Two of these, identical and facing each other, hold a gripper's tubular handle upright on its manifold; with 20 grippers a year that makes 40. Heights count from the manifold's top face, which has M2.5 threads on a 20 mm square about the handle's axis. The handle is an anodised aluminium tube, 9.5 mm across, standing on that face. A pin, 3 mm by 16 long, crosses it at height 15, in the plane where the two parts meet. A 6 mm hose leaves it sideways at height 20.5, square to the pin. The joint carries the gripper's weight, under 2 N, and the operator's twisting, in salt water, and must not work loose over the years.

I print it in clear resin, upright: a half cylinder 18 mm across and 53 high, for a long hold on the tube, on half of a 28 mm square foot. Ears 3 mm thick take four M2.5 cross screws near top and bottom, with flat spots for heads and nuts.

The split face stands back 0.05 mm, so a pair closes on the tube before the ears meet. A printed bore scatters by more than that gap, so the halves are screwed together over 0.1 mm shims and reamed as a pair to 9.52 mm, to suit the anodised tube. I print the bore at 9.2 mm, which leaves the reamer 0.32 mm to cut. Printed at the tube's own 9.5 mm it would leave 0.02 mm, and a pair that came out large wouldn't grip the tube.

Clamped plastic relaxes, so the pin is the lasting hold. Its groove is 3.4 mm wide, so the halves close on the tube and not on the pin, and it ends inside the part, which traps the pin. A 7 mm window passes the hose. Both halves have one, which keeps them a single design.

The model, in build123d:

```python
"""Socket half."""

from build123d import *

EDGE_BREAK = 0.3
SOCKET_D, SOCKET_H = 18, 53
SOCKET_GAP = 0.1  # the screws, at 0.1 N m over their lock nuts' running torque, draw the ears flat on each other, so that these bend by 0.05 and no further
FOOT_W, FOOT_H, FOOT_R, FOOT_PITCH = 28, 3, 3, 20
EAR_W, EAR_T, EAR_FROM, EAR_R = 27, 3, 6, 3
CLAMP_Y, CLAMP_HEIGHTS, CLAMP_SPOT_D = 10, (10, 48), 6.4
WINDOW_D, WINDOW_H = 7, 20.5
POLE_D = 9.5
SOCKET_BORE = 9.2  # as printed; each pair is reamed to 9.52 over 0.1 shims
PIN_L = 16
PIN_H = 15
PIN_GROOVE = 3.4  # the halves close on the pole and stay clear of the pin
M2_5 = (2.5, 4.5, 2, 2.9)
BASE = (Align.CENTER, Align.CENTER, Align.MIN)

with BuildPart() as half:
    Cylinder(SOCKET_D / 2, SOCKET_H, align=BASE)
    fillet(half.edges().group_by(Axis.Z)[-1], 1)
    with BuildSketch():
        RectangleRounded(FOOT_W, FOOT_W, FOOT_R)
        with GridLocations(FOOT_PITCH, FOOT_PITCH, 2, 2):
            Circle(M2_5[3] / 2, mode=Mode.SUBTRACT)
    extrude(amount=FOOT_H)
    with BuildSketch(Plane.YZ):
        with Locations((0, EAR_FROM)):
            RectangleRounded(EAR_W, SOCKET_H - EAR_FROM - 1, EAR_R, align=(Align.CENTER, Align.MIN))
    extrude(amount=EAR_T)
    clamp_screws = [(s * CLAMP_Y, z) for s in (-1, 1) for z in CLAMP_HEIGHTS]
    with BuildSketch(Plane.YZ.offset(EAR_T)):
        with Locations(*clamp_screws):
            Circle(CLAMP_SPOT_D / 2)
    extrude(amount=SOCKET_D, mode=Mode.SUBTRACT)
    with BuildSketch(Plane.YZ):
        with Locations(*clamp_screws):
            Circle(M2_5[3] / 2)
        with Locations((0, WINDOW_H)):
            Circle(WINDOW_D / 2)
    extrude(amount=SOCKET_D, mode=Mode.SUBTRACT)
    with Locations((0, 0, SOCKET_H)):
        CounterSinkHole(SOCKET_BORE / 2, POLE_D / 2 + 0.5, counter_sink_angle=90)
    with Locations((0, 0, PIN_H)):
        Cylinder(PIN_GROOVE / 2, PIN_L + 2 * EDGE_BREAK, rotation=(90, 0, 0), mode=Mode.SUBTRACT)
    split(bisect_by=Plane.YZ.offset(SOCKET_GAP / 2))

result = half.part
```
